Cover the front half of a laser cutter's right flank, from the frame's lower tube (top at 220 mm above the floor) to over a bellows 670 mm high; 150 a year. Lengths count from the corner cover's rear edge; the next wall starts at 2133 mm. The frame's face lies 2 mm inside the body's outer plane. Its M5 threads are at 85, 745, 1405 and 2065 mm, 525 mm high, and at 41, 81, 1077, 1117 and 2113 mm, 350 mm high; welding may shift them 1.5 mm lengthwise. Three bracket arms 12 mm thick, tops at 218 mm, come through at 365, 1175 and 1945 mm, and a console flange fills 7 to 93 mm up to 329 mm. A moving cover's edge passes 57 mm inside the outer plane.

The wall has only 2 mm between frame and outer plane, so it is 2 mm DC01 sheet, laser cut, folded and powder coated. It reaches from 192 to 688 mm above the floor: 28 mm over the lower tube's top edge and 18 mm above the bellows.

Above its upper screws the sheet stands free, so the top is rolled over at a 28 mm radius into a ledge 53 mm wide with an 18 mm lip. This stiffens the edge, leaves no sharp rim to lean on, and stays 4 mm from the moving cover.

The nine screw holes are slots of 8.5 x 5.5 mm. An M5 screw may stand 1.75 mm off either way, which covers the welding error. Three notches 24 mm wide clear the arms by 6 mm on each side, and a corner cut-out goes round the console flange. The length of 2130.5 mm leaves narrow joints at both ends.

CAD program (build123d, mm):

```python
"""Side wall right front.

x = 0 is the body's outer plane, y = 0 the wall's front edge, 2 mm behind the corner cover's rear edge, and z = 0 its lower edge, 192 mm above the floor.
"""

import math
from collections import defaultdict
from itertools import product as grid
from build123d import *

LEFT = (-1, 0, 0)
RIGHT = (1, 0, 0)
BACK = (0, 1, 0)
SIDES = (1, -1)  # right, left
CUT = Mode.SUBTRACT
CLEARANCE = {3: 3.4, 4: 4.5, 5: 5.5, 6: 6.6, 8: 9, 10: 11, 20: 22}
SHEET = 2


def pm(v, about=0):
    return (about - v, about + v)


def row(count, pitch, about=0):
    return tuple(about + (k - (count - 1) / 2) * pitch for k in range(count))


def spots(way, x, y, z):
    """Screw places on a grid; way is the side on which the heads lie."""
    return [Plane(p, z_dir=way).location for p in grid(*(v if isinstance(v, tuple) else (v,) for v in (x, y, z)))]


def handed(places, side):
    """The same screw places on the right (1) or the left (-1)."""
    flip = lambda v: (side * v.X, v.Y, v.Z)
    return [Plane(flip(p.position), z_dir=flip(p.z_axis.direction)).location for p in places]


def on(frames, places):
    return [f * p for f in (frames if isinstance(frames, list) else [frames]) for p in places]


def within(frame, places):
    return on(frame.inverse(), places)


HALF = 1140
FRAME_X = HALF - SHEET  # outer face of the welded frame
TUBE = 100
LOWER_W = 200
UPPER_Z, LOWER_Z = 510, 170
LOWER_TOP = LOWER_Z + TUBE / 2
TABLE_Y, BAY, REAR_STATION = 1890, 1036, 4290
STATIONS = row(4, BAY, TABLE_Y) + (REAR_STATION,)
ZONES = row(3, BAY, TABLE_Y)
POSTS = [Pos(s * (FRAME_X - LOWER_W / 2), y, LOWER_TOP) * Rot(0, 0, 90 - 90 * s) for s in SIDES for y in STATIONS]
TRAY_Z = 218
TRAY_ARMS_Y = (640, 1450, 2220, 2440, 3350, 4250)
TRAY_ARM = 12
CORNER_DEPTH = 275
EDGE_R = 28
WALL_Y, WALL_Z, WALL_LEDGE = (CORNER_DEPTH + 2, STATIONS[2], 4359), (192, 688), 53
WALLS = {(s, k): Pos(s * HALF, WALL_Y[k], WALL_Z[0]) for s in SIDES for k in (0, 1)}
POST_SCREWS = spots(RIGHT, LOWER_W / 2 + SHEET, pm(20), 130)
WALL_SCREWS = spots(RIGHT, HALF, row(4, 660, 1350) + row(4, 610, 3380), UPPER_Z + 15)
WALL_SLOT = 8.5  # lengthwise, so that the screws may stand 1.75 off either way; a button head of 9.5 covers the slot up to 0.5 off, and at 1.75 off 1.25 of it shows
WINDOW_R = 8
WALL_WINDOW = (240, 46)
WALL_WINDOW_AT = Plane((HALF, 2640, 249), BACK, RIGHT)
WALL_STOPS = spots(LEFT, -HALF, (STATIONS[1], ZONES[2]), 620)
CONSOLE_Y = 325
ARM_Z = 255
SLEEVE = 70
WALL_FLANGE_Z = (-122, 74)
BUTTON_HOLE = 22.3


def block(x, y, z, mode=Mode.ADD):
    """A block between two values on each axis."""
    with Locations((sum(x) / 2, sum(y) / 2, sum(z) / 2)):
        Box(abs(x[1] - x[0]), abs(y[1] - y[0]), abs(z[1] - z[0]), mode=mode)


def rod(d, z0, z1, at=(Location(),), mode=Mode.ADD):
    """A cylinder along the z axis of each place."""
    with Locations(*[p * Pos(0, 0, (z0 + z1) / 2) for p in at]):
        Cylinder(d / 2, abs(z1 - z0), mode=mode)


def outline(points, plane=Plane.XY):
    """A sketch through corners (u, v) or (u, v, radius)."""
    with BuildSketch(plane) as sketch:
        turn = sum(a[0] * b[1] - b[0] * a[1] for a, b in zip(points, points[1:] + points[:1]))
        Polygon(*[p[:2] for p in points][::1 if turn > 0 else -1], align=None)
        for p in points:
            if len(p) > 2:
                fillet(sketch.vertices().sort_by_distance((p[0], p[1], 0))[0], p[2])
    return sketch.sketch


def prism(points, plane, start, end, mode=Mode.ADD):
    """An outline extruded between two offsets of its plane."""
    extrude(outline(points, plane.offset(min(start, end))), abs(end - start), dir=plane.z_dir, mode=mode)


def oblong(u, v, r=0):
    return [(a, b, r) if r else (a, b) for a, b in ((u[0], v[0]), (u[1], v[0]), (u[1], v[1]), (u[0], v[1]))]


def slots(plane, centres, length, width, angle, depth):
    with BuildSketch(plane) as sketch:
        with Locations(*centres):
            SlotOverall(length, width, rotation=angle)
    extrude(sketch.sketch, depth, both=True, mode=CUT)


def window(size, plane):
    """An opening with round corners in the sheet behind a plane."""
    prism(oblong(pm(size[0] / 2), pm(size[1] / 2), WINDOW_R), plane, -SHEET, 0, CUT)


def drill(places, d, depth, start=0):
    """Holes that begin start below each screw's head."""
    rod(d, -start, -start - depth, places, CUT)


def folded(t, panels, inside, rounds=None):
    """Sheet metal from flat panels, each given by the sharp corners of one surface; the metal lies on the side of the first panel that faces inside.
    A panel is bent from the first one before it with which it shares an edge, at an inner radius of t or the outer one in rounds. Other shared edges are seams."""
    panels = [[Vector(p) for p in panel] for panel in panels]
    sides = lambda p: list(zip(p, p[1:] + p[:1]))
    normal = lambda p: sum((a.cross(b) for a, b in sides(p)), Vector()).normalized()

    def shared(p, q):
        for (i, (a, b)), (j, (c, d)) in grid(enumerate(sides(p)), enumerate(sides(q))):
            e = (b - a).normalized()
            low, high = sorted(((c - a).dot(e), (d - a).dot(e)))
            if max((c - a).cross(e).length, (d - a).cross(e).length) < 0.001 and min(high, (b - a).length) - max(low, 0) > 1:
                return i, j, e, (d - c).dot(e) > 0

    if normal(panels[0]).dot(Vector(inside)) > 0:
        panels[0].reverse()
    setback, bends = defaultdict(float), []
    for k, panel in enumerate(panels):
        neighbours = [m for m in range(k) if shared(panels[m], panel)]
        if neighbours and shared(panels[neighbours[0]], panel)[3]:
            panel.reverse()
        for m in neighbours:
            i, j, e, _ = shared(panels[m], panel)
            angle = math.atan2(normal(panels[m]).cross(normal(panel)).dot(e), normal(panels[m]).dot(normal(panel)))
            radius = (rounds or {}).get(k, 2 * t) - (t if angle < 0 else 0)
            if m == neighbours[0]:
                bends.append((m, i, k, j, e, angle, radius))
            setback[m, i] = setback[k, j] = (radius if m == neighbours[0] else t + 0.2) * math.tan(abs(angle) / 2)
    flats = []
    for k, panel in enumerate(panels):
        inward = [normal(panel).cross((b - a).normalized()) for a, b in sides(panel)]
        corners = []
        for i, corner in enumerate(panel):
            u, v, su, sv = inward[i - 1], inward[i], setback[k, (i - 1) % len(panel)], setback[k, i]
            corners.append(corner + (u * (su - sv * u.dot(v)) + v * (sv - su * u.dot(v))) / (1 - u.dot(v) ** 2))
        flats.append(corners)
    walls = [extrude(Face(Wire.make_polygon(flat)), t, dir=-normal(flat), mode=Mode.PRIVATE) for flat in flats]
    for m, i, k, j, e, angle, radius in bends:
        (a, b), (c, d), n = sides(flats[m])[i], sides(flats[k])[j], normal(flats[m])
        p, q = a + e * max(0, (d - a).dot(e)), a + e * min((b - a).dot(e), (c - a).dot(e))
        axis = Axis(p - n * math.copysign(radius, angle), e * math.copysign(1, angle))
        walls.append(revolve(Face(Wire.make_polygon([p, q, q - n * t, p - n * t])), axis, math.degrees(abs(angle)), mode=Mode.PRIVATE))
    add(walls)


def strip(profile, plane, start, end):
    """The panels of one section between two offsets of its plane."""
    return [[plane.from_local_coords(p) for p in ((*a, start), (*b, start), (*b, end), (*a, end))] for a, b in zip(profile, profile[1:])]


def to_side(side):
    """Turns a right-hand piece into the left-hand one."""
    if side < 0:
        mirror(about=Plane.YZ, mode=Mode.REPLACE)


ALONG_X = Plane.YZ
FRONT_VIEW = Plane.XZ  # offsets count toward the front
side = 1
half = 0

here, length, h = WALLS[1, half], WALL_Y[half + 1] - WALL_Y[half] - 0.5, WALL_Z[1] - WALL_Z[0]
y0, screws = WALL_Y[half], [p.position for p in within(here, WALL_SCREWS + on(POSTS[:5], POST_SCREWS))]
with BuildPart() as piece:
    folded(SHEET, strip([(0, 0), (0, h), (-WALL_LEDGE, h), (-WALL_LEDGE, h - 18)], FRONT_VIEW, -length, 0), LEFT, {1: EDGE_R})
    slots(ALONG_X, [(p.Y, p.Z) for p in screws if 0 < p.Y < length], WALL_SLOT, CLEARANCE[5], 0, SHEET)
    if side > 0:
        for y in TRAY_ARMS_Y[3 * half:3 * half + 3]:
            block((-SHEET, 0), pm(TRAY_ARM / 2 + 6, y - y0), (0, TRAY_Z + 5 - WALL_Z[0]), CUT)
        if half:
            window(WALL_WINDOW, Plane(here.inverse() * WALL_WINDOW_AT.location))
        else:
            block((-SHEET, 0), (0, CONSOLE_Y - y0 + SLEEVE / 2 + 9), (0, ARM_Z + WALL_FLANGE_Z[1] + 1 - WALL_Z[0]), CUT)
    else:
        drill(within(here, handed([WALL_STOPS[half]], -1)), BUTTON_HOLE, SHEET)
    to_side(side)

result = piece.part
```
